Please design the bearing that guides a tensile tester's crosshead on its rods. There are two rods, 636 mm apart, hardened, chromed and 31.75 mm thick; each gets one bearing. The crosshead moves 800 mm at up to 8.3 mm/s. The test force runs through separate ball screws.

Heights count from the crosshead's top face. The crosshead is 45 mm thick, with a 40 mm bore. Grease arrives from the front, 20 mm down. Rod wipers, 40 mm across and 4 mm high, go above and below the running surface; the lower one needs the bottom 4.5 mm of the crosshead's bore.

At the top of the travel, a rubber buffer ring, 33 mm inside and 48 mm outside, lands on the bearing 7 mm above the crosshead. One side may take the drive's whole 12 kN. Slightly misaligned bores must not jam the crosshead. Yearly need: 300.

Slow, greased sliding on a hard chromed rod suits a plain bush in CuSn12 bronze. It is turned, with seat and bore cut in one chucking so they are concentric.

The bore is 31.81 mm, 0.06 mm over the rod, and 42 mm long. The outside is 39.95 mm in a 40 mm hole. That gap is for retaining compound, which sets with both bushes on their rods, so they line themselves up first.

The 46 mm flange rests on the crosshead and takes the buffer's blow, so the bond doesn't have to. Its rim, from 40 to 46 mm, has 405 mm², or 12,000 / 405 = 30 MPa. Inside the rim a pocket 4.5 mm deep holds the upper wiper 0.5 mm below the top. The foot ends 40.5 mm down, which leaves the lower wiper its room.

A 3 mm hole at the front leads grease into a groove 4 mm wide, which spreads it round the rod.

The model, in build123d:

```python
"""Guide bush. One wiper sits in its flange, the other under its foot; the grease hole faces the crosshead's nipple."""

from math import acos, sin, tan
from build123d import *

UP = (0, 0, 1)
RIGHT = (1, 0, 0)
FORE = (0, -1, 0)
AFT = (0, 1, 0)
CROSS_T = 45
GUIDE_D = 31.75
BUSH_D = 40
BUSH_FLANGE = 7
WIPER_SEAT = 4.5
GREASE_DROP = 20
GREASE_HOLE = 3
GREASE_GROOVE = (GUIDE_D + 2, -GREASE_DROP - 2, 2 - GREASE_DROP)


def at(x=0, y=0, z=0, way=UP):
    """A place whose z points along way: out of the face, for a screw or its hole."""
    return Location(Plane((x, y, z), x_dir=AFT if abs(way[0]) == 1 else RIGHT, z_dir=way))


def outline(corners, plane=Plane.XY):
    """A sketch through corners (u, v), or (u, v, radius) where they are rounded."""
    points, ends, arcs = [Vector(c[0], c[1]) for c in corners], [], []
    for k, (corner, p) in enumerate(zip(corners, points)):
        if len(corner) == 2:
            ends.append((p, p))
            continue
        a, b = (points[k - 1] - p).normalized(), (points[(k + 1) % len(points)] - p).normalized()
        half, r = acos(a.dot(b)) / 2, corner[2]
        ends.append((p + a * (r / tan(half)), p + b * (r / tan(half))))
        arcs.append(Edge.make_three_point_arc(ends[-1][0], p + (a + b).normalized() * (r / sin(half) - r), ends[-1][1]))
    lines = [Edge.make_line(ends[k - 1][1], end[0]) for k, end in enumerate(ends) if (ends[k - 1][1] - end[0]).length > 1e-6]
    face = Face(Wire.combine(lines + arcs, 1e-5)[0])
    return plane * (face if face.normal_at().Z > 0 else -face)


def turn(profile, mode=Mode.ADD):
    """Revolves (radius, z) about z."""
    revolve(outline(profile, Plane.XZ), Axis.Z, mode=mode)


def boss(d, z0, z1, places=(Location(),), mode=Mode.ADD):
    with Locations(*[place * Pos(0, 0, (z0 + z1) / 2) for place in places]):
        Cylinder(d / 2, z1 - z0, mode=mode)


def bore(d, z0, z1):
    boss(d, z0, z1, mode=Mode.SUBTRACT)


def drill(places, d, depth):
    boss(d, -depth, 0, places, Mode.SUBTRACT)


r, seat, foot, floor = GUIDE_D / 2 + 0.03, BUSH_D / 2 - 0.025, WIPER_SEAT - CROSS_T, BUSH_FLANGE - WIPER_SEAT
with BuildPart() as part:
    turn([(r, foot), (seat - 0.5, foot), (seat, foot + 2), (seat, 0), (23, 0), (23, BUSH_FLANGE), (BUSH_D / 2, BUSH_FLANGE), (BUSH_D / 2, floor), (r + 1, floor), (r, floor - 1)])
    bore(*GREASE_GROOVE)
    drill([at(0, -seat, -GREASE_DROP, FORE)], GREASE_HOLE, seat)

result = part.part
```
